A small air cylinder hangs by its eye from a 10 mm pin between two plates, and has to stay in the middle. The plates' inner faces are 198 mm apart; the eye is 16 mm wide and about 24 mm across. Design the piece that fills the space on each side of it.

The cylinder swings up to 5° each way about the pin and must do so freely. Its force of up to 480 N goes straight into the pin, so these pieces feel only light sideways pushes. They are slipped on as the pin is pushed through, and nobody will oil them. Dry air with cardboard dust. Two go into each machine, 300 a year.

A length of tube over the pin is all it takes. I use 304 stainless, 14 mm outside and 11 mm inside, sawn to length and tumbled. It needs neither coating nor oil.

The bore leaves 1 mm on the pin, so the tube slips on easily even if the saw leaves a trace of burr, and it never binds when the cylinder swings. The 1.5 mm wall gives the eye a ring to touch, well inside its 24 mm face.

Each side has (198 - 16)/2 = 91 mm. At 90.5 mm a piece, 1 mm of play remains in all. That is enough for the saw's tolerance and the swing, and keeps the cylinder within half a millimetre of the middle.

Both pieces are alike and have no right way round.

The part in CadQuery (millimetres):

```python
"""Trunnion spacer."""

import cadquery as cq

BEAM_Y = 105
CHEEK_Y = BEAM_Y
CHEEK_T = 12

EYE_W = 16
SPACER = (11, 14, CHEEK_Y - CHEEK_T / 2 - EYE_W / 2 - 0.5)  # a tube on each side of the cylinder's eye

bore, diameter, length = SPACER

spacer = cq.Workplane("XY").circle(diameter / 2).circle(bore / 2).extrude(length)

result = spacer
```
